Deck and side panels, in one, of a low warehouse robot that carries shelves.

- Datum: floor at the robot's centre, nose at −x. Sizes in mm.
- Chassis edge below: 950 circle cut by flats at y = ±351, top at z = 48. Lugs stand up from it inside the cover, their faces 3.1 in from its sides, with M5 threads at x = ±152, z = 57.
- A turning load plate, 636 across, rests with its underside at z = 307 and its top at 320, and rises from there.
- With that plate off, the cover must lift over a mechanism that reaches 254 from the axis.
- End covers fill everything beyond x = ±262 below z = 235. From z = 62 to 212 a tongue on each lies 1 mm behind the side panel's upright edge, and a post on the chassis backs the tongue.
- Stop button (22 thread) and key switch (19 thread) on the front left, 397 from the axis, 22° and 35° from the nose.
- Spills may run off only over the wheel openings, around (0, ±300). Above each lies the suspension's top plate, its upper face at z = 242 and its outer edge at y = ±330, with wiring tied to it.
- Hand pushes of 100 N, and of 150 N on the stop button; indoor dust.
- 400 a year.

A shell this large, at 400 a year, suits vacuum-formed ABS: one tool, then a router for edges and holes. The wall is drawn at an even 3.1 mm, but that is a mean: the sheet stretches to nearly twice its area, so it starts at 6 mm and comes out thinner in the corners. I lean the sides in by 1° so that they release, and round the shoulder to 14 mm.

The deck must meet a plate that turns and rises, so there has to be a gap, and liquid will find it. I let the deck run on under the plate as a gutter. Its outer wall is 322 mm from the axis, 4 mm outside the plate. Its floor is at z = 297 and its inner lip at 304, 3 mm below the plate. Two 8 mm drains at y = ±308 stand over the wheel openings, but a bare hole doesn't empty into them: the water lands on the suspension's top plate, 52 mm below, and can run inward along the wiring. So each drain has a spout underneath, turned from ABS and cemented on, 6 mm outside with a 4 mm bore. A silicone hose, 5 mm inside and 8 mm outside, pushes 10 mm onto it, bends outward at a radius of about 25 mm and runs down through the 14 mm between that plate and the side panel. Neutral silicone holds it against the panel, which leaves 6 mm to the plate. Its last 80 mm stay free: as the cover comes down, they are tucked into the wheel opening 90 mm ahead of the axle, where the tyre curves away from them.

The central opening is 528 mm, so it clears the mechanism by 10 mm when the cover lifts off. Screw holes are 6 mm for M5, because ABS grows with heat much more than the aluminium below. The lower edge stops 1.5 mm above the chassis.

The model, in CadQuery:

```python
"""Top cover."""

import math
import cadquery as cq

BODY_R, HALF_W, CORNER_R = 475, 351, 30
DRAFT = 1  # the walls lean in so that they leave their tools
UNDER, BAND, SEAM_Z, DECK_Z, TOP = 20, 48, 235, 317, 320
DECK_ARC = [(325, DECK_Z), (400, 295), (480, 255)]  # radius, height
WALL = 3.1
SHOULDER_R = 14
FOOT_GAP = 1.5
PANEL_X, PANEL_R = 262, 18
RECESS_D = 644
OPENING_D, LIP_R, LIP_Z, GUTTER_Z, DRAIN_Y, DRAIN_D = 528, 272, 304, 297, 308, 8  # the deck runs on under the plate as a gutter
SPOUT_D, SPOUT_BORE, SPOUT_L, SPOUT_FOOT = 6, 4, 12, (14, 2)  # cemented under each drain, for a hose of 5 mm bore
BUTTON_R, STOP_ANGLE, SWITCH_ANGLE, STOP_HOLE, SWITCH_HOLE = 397, 22, 35, 22.25, 19.25
COVER_SCREW_Z = 57
SIDE_SCREW_X = 152
COVER_HOLE = 6


def lean(z):
    """How far the drafted wall has come in at that height."""
    return (z - UNDER) * math.tan(math.radians(DRAFT))


DRAINS = [(0, -DRAIN_Y), (0, DRAIN_Y)]

arc = cq.Edge.makeThreePointArc(*[cq.Vector(*p) for p in DECK_ARC])
ARC_CENTER, ARC_R = arc.arcCenter(), arc.radius()


def deck_point(r, inset=0.0):
    """The deck's radius and height, or those of what lies inset under it."""
    return (r, ARC_CENTER.y + math.sqrt((ARC_R - inset) ** 2 - (r - ARC_CENTER.x) ** 2))


def pins(points, z, d, length):
    """Upright cylinders, each down from its point at that height."""
    return cq.Workplane("XY", origin=(0, 0, z)).pushPoints(points).circle(d / 2).extrude(-length)


def hole(place, d, depth, above=0.0):
    """A plain hole's tool, down its place's z."""
    return cq.Workplane(cq.Plane(place)).workplane(offset=above).circle(d / 2).extrude(-(depth + above))


def plan(inset):
    r, w = BODY_R - inset, HALF_W - inset
    x = math.sqrt(r * r - w * w)
    return (
        cq.Sketch()
        .arc((x, -w), (r, 0), (x, w))
        .segment((x, w), (-x, w))
        .arc((-x, w), (-r, 0), (-x, -w))
        .segment((-x, -w), (x, -w))
        .assemble()
        .vertices()
        .fillet(CORNER_R - inset)
        .reset()
    )


def skin(inset=0.0):
    """The closed body, or what lies inset under its surface."""
    outer, middle, inner = [deck_point(r, inset) for r in (DECK_ARC[-1][0], DECK_ARC[1][0], LIP_R)]
    wall, lip, floor = RECESS_D / 2 + inset, LIP_Z - inset, GUTTER_Z - inset
    bends = [(LIP_R - inset / 4, lip), (LIP_R + 13 - inset / 4, floor), (wall - 0.5, floor)]
    deck = (
        cq.Sketch()
        .segment((0, 0), (outer[0], 0))
        .segment((outer[0], 0), outer)
        .arc(outer, middle, inner)
        .segment(inner, (0, inner[1]))
        .segment((0, inner[1]), (0, 0))
        .assemble()
        .polygon(
            [(0, lip), *bends, (wall + 0.5, TOP + 5), (wall + 0.5, 2 * TOP), (0, 2 * TOP), (0, lip)],
            mode="s",
        )
        .reset()
    )
    for corner, r in zip(bends + [(wall, DECK_Z - inset)], (8 - inset, 5 + inset, 3 + inset, 6.5 - inset)):
        deck = deck.vertices(cq.selectors.NearestToPointSelector((*corner, 0))).fillet(r).reset()

    def on_shoulder(edge):
        middle = edge.positionAt(0.5)
        return edge.BoundingBox().zmin > SEAM_Z and math.hypot(middle.x, middle.y) > HALF_W - 12

    return (
        cq.Workplane("XY", origin=(0, 0, UNDER))
        .placeSketch(plan(inset))
        .extrude(TOP, taper=DRAFT)
        .intersect(cq.Workplane("YZ").placeSketch(deck).revolve(360, (0, 0, 0), (0, 1, 0)))
        .edges()
        .filter(on_shoulder)
        .fillet(SHOULDER_R - inset)
    )


def on_deck(angle):
    """A button's place on the left of the front deck, square to it."""
    slope = math.asin((BUTTON_R - ARC_CENTER.x) / ARC_R)
    return cq.Location((0, 0, 0), (0, 0, 1), 180 + angle) * cq.Location(
        (BUTTON_R, 0, deck_point(BUTTON_R)[1]), (0, 1, 0), math.degrees(slope)
    )


SIDE_SCREWS = [
    cq.Location((0, 0, 0), (0, 0, 1), a)
    * cq.Location((HALF_W - lean(COVER_SCREW_Z), y, COVER_SCREW_Z), (0, 1, 0), 90 - DRAFT)
    for a in (-90, 90)
    for y in (-SIDE_SCREW_X, SIDE_SCREW_X)
]
STOP_AT, SWITCH_AT = on_deck(STOP_ANGLE), on_deck(SWITCH_ANGLE)


def end_zone(end):
    """Seen from the side: what the nose (-1) or the tail (1) takes of the skin."""
    return (
        cq.Workplane("XY")
        .box(BODY_R, 2 * BODY_R, 2 * SEAM_Z)
        .edges("|Y")
        .fillet(PANEL_R)
        .translate((end * (PANEL_X + BODY_R / 2), 0, 0))
    )


def shell():
    below = cq.Workplane("XY").rect(3 * BODY_R, 3 * BODY_R).extrude(BAND + FOOT_GAP)
    return skin().cut(skin(WALL)).cut(below)


cover = shell()
for end in (-1, 1):
    cover = cover.cut(end_zone(end))
cover = cover.cut(pins([(0, 0)], LIP_Z + 1, OPENING_D, 7))
for d, length in (SPOUT_FOOT, (SPOUT_D, SPOUT_L)):
    cover = cover.union(pins(DRAINS, GUTTER_Z - 1, d, WALL - 1 + length))  # drawn from within the sheet, so that they join it
cover = cover.cut(pins(DRAINS, GUTTER_Z + 1, DRAIN_D, WALL + 1))
cover = cover.cut(pins(DRAINS, GUTTER_Z, SPOUT_BORE, WALL + SPOUT_L + 1))  # a hose leads on from here, past the suspension's top plate to the wheel opening
for place in SIDE_SCREWS:
    cover = cover.cut(hole(place, COVER_HOLE, 6, 1))
cover = cover.cut(hole(STOP_AT, STOP_HOLE, 6, 1))
cover = cover.cut(hole(SWITCH_AT, SWITCH_HOLE, 6, 1))

result = cover
```
